- Needed: 400 a year, for the sprung drive wheels of an indoor mobile robot.
- Job: hold down the upper end of a compression spring, keep the spring straight, and stop the wheel's upward travel.
- Datum: the top face of a fixed upright sleeve, 12 mm in diameter, with an M6 thread in its end.
- Spring: 20 mm inside, 26 mm outside, around the sleeve. Its upper end sits level with the datum.
- Swing arm: its upper face, under the spring, lies 64 mm below the datum at rest. It must stop after rising 16 mm. The sleeve passes through a 16.5 mm hole in it.
- Load: 197 N from the spring at rest, 296 N at the stop. With half the laden robot on one wheel, spring and stop together push up with about 780 N.

One turned piece can do all three jobs. A flange 28 mm across and 4 mm thick covers the spring's 26 mm end. An M6 screw through it clamps the cap to the sleeve; at 780 N that screw sees only about 39 MPa.

Below the flange a skirt runs down inside the spring. At 19.5 mm it leaves 0.25 mm all round in the coils, and it is wider than the arm's 16.5 mm hole, so the arm lands on its end. The stop has to act after 16 mm of travel, so the skirt is 64 − 16 = 48 mm long. Its 12.1 mm bore slides over the sleeve, which keeps the long skirt upright.

Free-cutting steel suits the turning and the deep bore, and zinc plating is enough indoors.

The part in FreeCAD (millimetres):

```python
"""Spring cap. Its flange seats the spring; its skirt guides it, and stops the drive wheel's rise."""

import math
import FreeCAD as App
import Part
from FreeCAD import Vector

CLEAR = {3: 3.4, 4: 4.5, 5: 5.5, 6: 6.6, 8: 9, 10: 11}  # ISO 273 medium
LEAD_IN = 0.5
SWING = {"rise": 16}
SPRING = {"fitted": 64}
SPRING_CAP = {"d": 28, "thick": 4, "skirt": 19.5, "bore": 12.1}
STOP_SLEEVE = {"thread": 6}


def half_section(points):
    """The half section through (diameter, z) points, to be revolved about z."""
    section = [Vector(d / 2, 0, z) for d, z in points]
    return Part.Face(Part.makePolygon(section + section[:1]))


def steps(z, *lands, chamfer=LEAD_IN):
    """A turned contour from z through lands of (diameter, end), with a lead-in on every edge that stands out."""
    cut, points = -2 * chamfer, []
    for k, (d, end) in enumerate(lands):
        proud = [not 0 <= n < len(lands) or (lands[n][0] - d) / cut > 0.99 for n in (k - 1, k + 1)]
        points += [(d + cut, z), (d, z + chamfer)] if proud[0] else [(d, z)]
        points += [(d, end - chamfer), (d + cut, end)] if proud[1] else [(d, end)]
        z = end
    return [p for k, p in enumerate(points) if k == 0 or math.dist(p, points[k - 1]) > 1e-6]


def lathe_section(contours):
    outside, inside = contours
    return half_section(outside + inside[::-1])


def spring_cap_contours():
    c, end, hole = SPRING_CAP, SWING["rise"] - SPRING["fitted"], CLEAR[STOP_SLEEVE["thread"]]
    outside = steps(end, (c["skirt"], 0), (c["d"], c["thick"]), chamfer=0.3)
    inside = [
        (c["bore"] + 2 * LEAD_IN, end),
        (c["bore"], end + LEAD_IN),
        (c["bore"], 0),
        (hole, 0),
        (hole, c["thick"]),
    ]
    return outside, inside


cap = lathe_section(spring_cap_contours()).revolve(Vector(0, 0, 0), Vector(0, 0, 1), 360)

result = cap
Part.show(result)
```
